A side rail on a tracked robot needs a support that gets past the moving track. The datum is the centre of the outer face of a round stainless foot, 36 mm across, which is screwed to the hull. Measure outward and upward from there.

The support ends on a vertical stainless post, 20 mm in diameter. The post's axis is 135 mm out and it spans heights from 3 to 117 mm.

The track lies between 14 and 94 mm out. Its upper run comes as low as 58 mm above the datum, with teeth hanging down to 29 mm between 45 and 63 mm out. Wheels below can rise to 20 mm under the datum.

Someone leaning on the rail may put 500 N down on the post. The assembly is hosed down after use. Ten supports a year.

The only way out is through the track's loop, above the wheels and below the teeth. The strut therefore leaves the foot level and turns up by 35° at a knee 65 mm out, toward the post.

I bend it from 304 tube, 18 mm across with a 3 mm wall, which welds to the stainless foot and post and needs no paint. At the foot, 500 N × 135 mm over a section modulus of 459 mm³ gives 147 MPa, below the roughly 205 MPa yield.

The level part clears the risen wheels by 11 mm and the teeth by about 18 mm. The bend has a 45 mm radius, two and a half diameters, so the tube does not flatten. Its outer end is coped to the post's 20 mm round for the weld. A full cope takes a sloping leg of at least 81.1 mm, measured from the knee: at 78 mm the tube's outer edge would stand up to 1.7 mm off the post round its upper half. The leg (`STRUT_LEG`) is therefore 82 mm, which gives a close joint all round.

The part in build123d (millimetres):

```python
"""Rail strut. The origin is the centre of the foot's outer face; x points outward and y upward."""

import math
from build123d import *

WAYS = {"+X": (1, 0, 0), "-X": (-1, 0, 0), "+Y": (0, 1, 0), "-Y": (0, -1, 0), "+Z": (0, 0, 1), "-Z": (0, 0, -1)}


def polar(radius, angle, about=(0, 0)):
    return about[0] + radius * math.cos(math.radians(angle)), about[1] + radius * math.sin(math.radians(angle))


def spot(axis, at, height):
    u, v = at
    return Vector({"X": (height, u, v), "Y": (u, height, v), "Z": (u, v, height)}[axis])


HULL_Y = 200
POST_D = 20
STRUT_D = 18
RAIL_WALL = 3
RAIL_Y = 343
FOOT_T = 8
FOOT_REACH = RAIL_Y - HULL_Y - FOOT_T
MIDDLE_POST_L = 114
STRUT_KNEE, STRUT_LEG, STRUT_RISE, STRUT_BEND_R = 65, 82, 35, 45  # the leg's square end lies wholly within the post's round, for a full cope
STRUT = [(0, 0), (STRUT_KNEE, 0), polar(STRUT_LEG, STRUT_RISE, (STRUT_KNEE, 0))]


def disc(radius, at=(0, 0)):
    return Face(Wire.make_circle(radius, Plane((*at, 0))))


def pad(sketch, axis, start, end, mode=Mode.ADD):
    plane = {"X": Plane.YZ, "Y": Plane.XZ, "Z": Plane.XY}[axis]
    extrude(Pos(spot(axis, (0, 0), start)) * plane.location * sketch, end - start, dir=WAYS["+" + axis], mode=mode)


def pocket(sketch, axis, start, end):
    pad(sketch, axis, start, end, Mode.SUBTRACT)


def bent_tube(points, d, radius):
    with BuildPart() as tube:
        with BuildLine() as path:
            FilletPolyline(*points, radius=radius)
        with BuildSketch(Plane(path.line @ 0, z_dir=path.line % 0)):
            Circle(d / 2)
            Circle(d / 2 - RAIL_WALL, mode=Mode.SUBTRACT)
        sweep(path=path.line)
    return tube.part


tube = bent_tube(STRUT, STRUT_D, STRUT_BEND_R)
with BuildPart() as strut:
    add(tube)
    pocket(disc(POST_D / 2, (FOOT_REACH, 0)), "Y", 0, MIDDLE_POST_L)

result = strut.part
```
